A filter wheel of 132 mm diameter turns by hand on a level deck, and this part holds the bought ball plunger that stops it at each of four filters, whose centres lie 44 mm from the wheel's axis and must repeat within 0.5 mm. Measured from that axis and the deck's top, the plunger lies level and radial at 5 mm height with the back of its collar 67.4 mm out, and the deck offers two M3 threads 73.4 mm out, 8 mm to either side of the plunger's line. The plunger has a 6 mm body, 6 mm long, behind a collar 1 mm thick, and its ball presses with 4 to 7 N into notches whose flanks stand at 60 degrees to the radius; 250 are needed a year, for rooms at 10 to 40 °C.

The load is small: at 7 N the notch's flank pushes the ball sideways with 7 x tan 30 = 4 N. A plain acetal block carries that, so it is sawn from bar to 12 x 25 x 10 mm, then drilled and reamed in a jig. A mould would not pay at 250 a year.

The plunger's bore runs through the 12 mm length at mid-height, which puts the ball at 5 mm. It measures 5.92 mm, so the 6 mm body presses in with 0.08 mm of interference and needs no glue. The collar stops on the front face and still clears the wheel by 67.4 - 1 - 66 = 0.4 mm.

Two 3.4 mm holes take M3 screws down into the deck, with 3.3 mm of acetal between each hole and the bore. Their 0.2 mm of play to each side shifts a filter by 0.2 x 44 / 67.4 = 0.13 mm, well inside the 0.5 mm allowed.

The part in FreeCAD (millimetres):

```python
"""Detent block. The origin lies on the deck's top under the front face, 67.4 mm out from the wheel's axis; x points away from the wheel."""

import FreeCAD as App
import Part
from FreeCAD import Vector

clear3 = 3.4
plunger_d = 6
detent_holes = (-8, 8)
detent_size = (12, 25, 10)

plunger_seat = plunger_d - 0.08

length, width, high = detent_size
piece = Part.makeBox(length, width, high, Vector(0, -width / 2, 0))
holes = [Part.makeCylinder(clear3 / 2, high, Vector(length / 2, y, 0)) for y in detent_holes]
seat = Part.makeCylinder(plunger_seat / 2, length, Vector(0, 0, high / 2), Vector(1, 0, 0))

result = piece.cut(holes + [seat])
Part.show(result)
```
